Behind the door of a chromatograph's cabinet stands a wall that carries the oven and ties floor, sides and top together. Datum: x from the cabinet's front, y from its right side as seen from the front, z from the bench, in mm.

- Oven, about 2.5 kg, hangs behind it on M4 screws at (y, z) = (418, 130), (418, 330), (240, 92), (240, 368), (62, 130) and (62, 330). The two at y 62 also hold the cabinet's corner fascia, 1 mm steel, against the wall's front.
- The oven's sealing tape, hot at up to 250 °C, passes through it. Its outline is y 124 to 392, z 118 to 342. The wall must not touch it.
- Magnetic door catch, 30 N: M4 at (100, 370).
- Floor: 4.2 screws at y 110 and 470, z 28, threaded in the floor.
- Side panels: 4.2 screws at y 14 and 566, z 70 and 350, threaded in this wall.
- Top cover rests at z 424; its 4.2 screws thread in this wall at (x, y) = (14, 183) and (22, 545).
- A beam, y 8 to 90, also tops out at z 424. Its screws pass at y 35 and 72, z 375.
- Earth comes from the floor through its screws, and goes on to beam and oven through theirs.
- 600 a year.

One piece of 1 mm DC01, laser cut, folded and powder coated, does all of this with a single fold. The upper edge turns back into a shelf that ends at x = 28. That puts metal under both top-cover screws, with 4 mm left beyond the farther hole.

The beam needs the same height as the shelf, so shelf and bend are cut away up to y = 98, 8 mm past the beam.

The oven opening is 272 × 228 mm with 6 mm corners. It clears the hot tape by 2 mm all round, so the tape seals on the oven's own insulation and not on painted steel.

Holes follow where the thread lies: 3.2 mm pilots where sheet-metal screws bite into this wall, 5.5 mm where they pass to floor or beam, and 4.5 mm for the M4 screws of oven and catch. The laser cuts them all in the flat blank.

Powder insulates, so the front face is masked 10 mm wide round the holes for floor, beam and oven. There the 8 mm screw heads sit on bare steel and carry the earth; at y 62 the fascia lies between, and the other four screws earth the oven.

The model, in build123d:

```python
"""Front wall."""

import math
from build123d import *

UP, DOWN = (0, 0, 1), (0, 0, -1)
PLUS_X = (1, 0, 0)
PLUS_Y = (0, 1, 0)
CLEAR = {2: 2.4, 3: 3.4, 4: 4.5, 5: 5.5}
PILOT = 3.2  # for a 4.2 sheet-metal screw
SHEET = 1
SOFT_BEND = 3  # inside radius of the fold between wall and shelf
CAB_L, CAB_W = 500, 580
FLOOR_Z = 12
TOP_Z = 425
FLANGE = 26
CORNER_SCREW_Y, CORNER_SCREW_Z = (14, CAB_W - 14), (70, 350)
WALL_SCREW_Y, WALL_SCREW_Z = (110, 470), 28
TOP_SCREWS = [(489, 33), (14, 183), (22, 545), (486, 545)]
FASCIA_SCREW_Y = 62
FASCIA_SCREW_Z = (130, 330)
MOUTH_Y = (140, 376)
MOUTH_Z = (134, 326)
GASKET_W = 16
FASCIA_SCREWS = [(FASCIA_SCREW_Y, z) for z in FASCIA_SCREW_Z]
OVEN_SCREWS = [(418, z) for z in FASCIA_SCREW_Z] + [(240, z) for z in (92, 368)]
OVEN_CATCH = (100, 370)
BEAM_Y = (8, 90)
BEAM_SCREW_Y = (35, 72)
BEAM_SCREW_Z = 375


def facing(at, way, x=None):
    """A place whose z points along way."""
    return Plane(at, z_dir=way, x_dir=x).location


def on(spots, z):
    return [(x, y, z) for x, y in spots]


def across(x, spots):
    return [(x, y, z) for y, z in spots]


def block(x, y, z, mode=Mode.ADD):
    with Locations((min(x), min(y), min(z))):
        Box(abs(x[1] - x[0]), abs(y[1] - y[0]), abs(z[1] - z[0]), align=Align.MIN, mode=mode)


def pegs(spots, way, d, length, taper=0.0, mode=Mode.ADD):
    """Round bosses or holes from the spots along way; taper narrows them on the way."""
    with Locations(*[facing(spot, way) for spot in spots]):
        if taper:
            Cone(d / 2, d / 2 - length * math.tan(math.radians(taper)), length, align=(Align.CENTER, Align.CENTER, Align.MIN), mode=mode)
        else:
            Cylinder(d / 2, length, align=(Align.CENTER, Align.CENTER, Align.MIN), mode=mode)


def holes(spots, way, d, depth, taper=0.0):
    pegs(spots, way, d, depth, taper, Mode.SUBTRACT)


def outline(corners, plane=Plane.XY):
    """A face through corners (x, y) or (x, y, radius)."""
    with BuildSketch() as face:
        with BuildLine():
            Polyline(*[c[:2] for c in corners], close=True)
        make_face()
        for x, y, *radius in corners:
            if radius:
                fillet(face.vertices().sort_by_distance((x, y, 0))[0], radius[0])
    flat = face.sketch.face()
    return plane.location * (flat if flat.normal_at().Z > 0 else -flat)


def prism(corners, axis, span, mode=Mode.ADD):
    """Extrudes corners along "x" (they are y, z), "y" (x, z) or "z" (x, y) over span."""
    plane, way = {"x": (Plane.YZ.offset(span[0]), PLUS_X), "y": (Plane.XZ.offset(-span[0]), PLUS_Y), "z": (Plane.XY.offset(span[0]), UP)}[axis]
    extrude(outline(corners, plane), span[1] - span[0], dir=way, mode=mode)


def bent(line, axis, span, t=SHEET, r=SHEET):
    """A bent strip of sheet; its metal lies to the left of the line."""
    ways = [(Vector(b) - Vector(a)).normalized() for a, b in zip(line, line[1:])]
    near, far = [], []
    for k, corner in enumerate(line):
        before, after = ways[max(k - 1, 0)], ways[min(k, len(ways) - 1)]
        left = Vector(-before.Y - after.Y, before.X + after.X) * (t / (1 + before.dot(after)))
        turn = before.cross(after).Z
        radii = [(), ()] if abs(turn) < 1e-6 else [(r + t,), (r,)] if turn > 0 else [(r,), (r + t,)]
        near.append((*corner, *radii[0]))
        far.append((corner[0] + left.X, corner[1] + left.Y, *radii[1]))
    prism(near + far[::-1], axis, span)


BEAM_SCREWS = [(y, BEAM_SCREW_Z) for y in BEAM_SCREW_Y]


def end_wall(front):
    """Front or back wall, with the shelf that carries the top cover; the beam lies in a notch of that shelf."""
    shelf = TOP_Z - SHEET
    line = [(FLANGE + 2, shelf), (1, shelf), (1, FLOOR_Z + 3)] if front else [(CAB_L - 1, FLOOR_Z + 3), (CAB_L - 1, shelf), (CAB_L - FLANGE - 2, shelf)]
    with BuildPart() as wall:
        bent(line, "y", (5, CAB_W - 5), r=SOFT_BEND)
        holes([(0, y, z) for y in CORNER_SCREW_Y for z in CORNER_SCREW_Z], PLUS_X, PILOT, CAB_L)
        holes([(0, y, WALL_SCREW_Z) for y in WALL_SCREW_Y], PLUS_X, CLEAR[5], CAB_L)
        block((0, CAB_L), (0, BEAM_Y[1] + 8), (shelf - SOFT_BEND - 3 * SHEET, TOP_Z), Mode.SUBTRACT)
        holes(across(0, BEAM_SCREWS), PLUS_X, CLEAR[5], CAB_L)
        holes(on(TOP_SCREWS, shelf), DOWN, PILOT, SHEET)
    return wall.part


def about_mouth(grow, radius):
    """The corners (y, z) of the oven's mouth, so much larger."""
    (y0, y1), (z0, z1) = MOUTH_Y, MOUTH_Z
    return [(y, z, radius) for y, z in ((y0 - grow, z0 - grow), (y1 + grow, z0 - grow), (y1 + grow, z1 + grow), (y0 - grow, z1 + grow))]


with BuildPart() as wall:
    add(end_wall(True))
    prism(about_mouth(GASKET_W + 2, 6), "x", (0, 3), Mode.SUBTRACT)
    holes(across(0, OVEN_SCREWS + FASCIA_SCREWS + [OVEN_CATCH]), PLUS_X, CLEAR[4], 3)

result = wall.part
```
